All cables and hoses of a robot arm pass through a fixed steel tube on its upright axis. They twist in it by half a turn each way, all day, and the steel would wear their jackets. Something must protect them.

- Steel tube: 47 mm bore, 55 mm outside, 133 mm long, open at both ends.
- The lines form a bundle of 42 mm, which must pass freely.
- Above the tube, a pipe of 57 mm bore turns round the same axis and must not be touched.
- The lines leave upward and spread out there, so they lean on the upper rim.
- Below, they come in from the side and bend up into the tube, so they lean on the lower rim too.
- The part must not turn or creep out with the lines.
- It goes into the tube first. Then both are pushed up together, upper rim first, through a 55 mm bore, in which the tube has 0.02 mm of play a side.
- Dry, indoors, 10 to 40 °C.
- 300 a year.

Acetal slides well against cable jackets without grease, and it turns cleanly from tube.

The room is tight: a 42 mm bundle in a 47 mm bore. A 43 mm bore leaves the lines 0.5 mm a side and the liner a 2 mm wall. The shank is 47.08 mm across, so it is pressed in with 0.08 mm of interference. A 0.5 mm chamfer leads it in.

The press fit holds the liner when new, but not for good. Acetal expands by about 0.1 mm per metre and degree more than steel: 0.14 mm on 47 mm between 10 and 40 °C. At 40 °C the interference is 0.17 mm. If creep takes half of that, the liner has about 0.05 mm of play at 10 °C, and can turn and climb with the lines. So a set screw locks it: M3 x 5 with a cone point, through the tube's 4 mm wall, 10 mm above the tube's lower end and 0.1 mm below flush outside. Its point reaches 1.1 mm into a dimple in the shank, 2.4 mm wide and 1.2 mm deep, which leaves 0.8 mm of the liner's wall. The tube's designer is asked for the M3 thread. The dimple is drilled through that thread once the liner is pressed in, so that it lies right under the point. With the tube in its 55 mm bore, the screw can't back out.

The shank runs the tube's full 133 mm, so no line touches steel. On top, a head of 54.8 mm and 6 mm height covers the tube's rim and sets how far the liner goes in. At a full 55 mm it would have no play in the 55 mm bore that it must pass with the tube, and could jam there; 54.8 mm gives it 0.1 mm a side. It stays 1.1 mm clear of the turning pipe. The lines bend outward over it, so its mouth has a 3 mm chamfer. They bend and twist over the lower mouth too, where a sharp edge would wear their jackets, so its inner edge is rounded by 1 mm.

The part in FreeCAD (millimetres):

```python
"""Tube liner, upright: the steel tube's lower end lies at z = 163, its upper rim at z = 296."""

import FreeCAD as App
import Part
from FreeCAD import Vector

LEAD = 0.5
J1_SEAT_Z1 = 166
J1_TUBE_SEAL = (55, 80, 8)
TUBE_D, TUBE_BORE, TUBE_TOP, TUBE_FLANGE = J1_TUBE_SEAL[0], 47, 296, (80, 3)
TUBE_HOLES_Z0 = J1_SEAT_Z1 - TUBE_FLANGE[1]
LINER_BORE, LINER_TOP = 43, TUBE_TOP + 6
SHANK_D, HEAD_D = TUBE_BORE + 0.08, TUBE_D - 0.2  # the shank is pressed in; the head passes a bore of the tube's size
LOWER_ROUND = 1  # the lines bend over the lower mouth
LOCK_Z, DIMPLE_D = TUBE_HOLES_Z0 + 10, 2.4  # for the cone point of an M3 set screw in the tube's wall; drilled through its thread
TUBE_LINER = [(LINER_BORE / 2, TUBE_HOLES_Z0), (SHANK_D / 2, TUBE_HOLES_Z0, LEAD), (SHANK_D / 2, TUBE_TOP), (HEAD_D / 2, TUBE_TOP, LEAD), (HEAD_D / 2, LINER_TOP, 1),
              (LINER_BORE / 2, LINER_TOP, 3)]


def broken(profile):
    """The corners (r, z) of a profile; a third number chamfers that corner."""
    out = []
    for before, p, after in zip(profile[-1:] + profile[:-1], profile, profile[1:] + profile[:1]):
        here = Vector(0, p[0], p[1])
        if len(p) > 2:
            for q in (before, after):
                along = Vector(0, q[0], q[1]) - here
                along.normalize()
                out.append(here + along * p[2])
        else:
            out.append(here)
    return out


def spin(profile):
    """Revolves a profile (r, z) about the z axis."""
    points = broken(profile)
    section = Part.Face(Part.makePolygon(points + points[:1]))
    return section.revolve(Vector(0, 0, 0), Vector(0, 0, 1), 360)


liner = spin(TUBE_LINER)
lower_mouth = [e for e in liner.Edges
               if e.BoundBox.ZMax < TUBE_HOLES_Z0 + 0.01
               and isinstance(e.Curve, Part.Circle)
               and abs(e.Curve.Radius - LINER_BORE / 2) < 0.01]
liner = liner.makeFillet(LOWER_ROUND, lower_mouth)
dimple = Part.makeCone(0, DIMPLE_D, DIMPLE_D, Vector((SHANK_D - DIMPLE_D) / 2, 0, LOCK_Z), Vector(1, 0, 0))  # a cone of 90 degrees
liner = liner.cut(dimple)

result = liner
Part.show(result)
```
